Each runner block of a linear module gets its grease from the carriage above it, through a small duct that travels with both. Dimensions in mm. The datum is the carriage's mid-length, on the rail's centre line, at the height of the block's oil hole.

- Oil hole: 2 diameter, 4 deep, opening at x 15 and running away from the datum along x.
- Carriage port: vertical, 2.1 diameter, at x 0, y 8; opens downward at z 2.5 and meets the grease way at z 5.85.
- A sealing strip slides overhead: 10 wide, centred on y 0, underside at z 3. It must not be touched.
- The rail's top lies at z -2.5.
- All four ducts in a module must resist the flow alike, so that none starves its block.
- Grease-gun pressure, 10 to 45 °C.
- 6,000 a year.

The two openings differ in height, direction and side, with a moving strip between them. A bent tube joins them without another drilled block. I use soft brass capillary, 2 mm outside with a 0.3 mm wall, because it fits both holes directly and bends easily this small. In the carriage port it has 0.05 mm of play all round, which anaerobic sealant must fill, to keep the grease in under the gun's pressure and to hold the pipe.

It starts 2.5 mm inside the oil hole and runs level under the strip, with 2 mm above it and 1.5 mm to the rail below. A 45° bend takes it out to y 8, where a 90° bend turns it up, 2 mm clear of the strip's edge. It ends at z 6, just inside the grease way. Both bends have a 3 mm radius, so one former serves.

The bore is 1.4 mm and the length about 25 mm. One shape fits all four places when turned round, so the resistances match.

The model, in CadQuery:

```python
"""Grease pipe. From a runner block's oil hole, out from under the strip and up into the carriage."""

import cadquery as cq

RUNNER_L = 35
OIL_D = 2
GROUP = 32.5
PIPE_WALL = 0.3
PIPE_R = 3
PIPE_OFFSET = 8
PIPE_REACH = 2.5
PIPE_LEG = 3
PIPE_X = GROUP - RUNNER_L / 2 + PIPE_REACH

path = cq.Wire.makePolygon(
    [
        cq.Vector(PIPE_X, 0, 0),
        cq.Vector(PIPE_OFFSET, 0, 0),
        cq.Vector(0, PIPE_OFFSET, 0),
        cq.Vector(0, PIPE_OFFSET, PIPE_R + PIPE_LEG),
    ]
).fillet(PIPE_R)

pipe = (
    cq.Workplane("YZ", origin=(PIPE_X, 0, 0))
    .circle(OIL_D / 2)
    .circle(OIL_D / 2 - PIPE_WALL)
    .sweep(path)
)

result = pipe
```
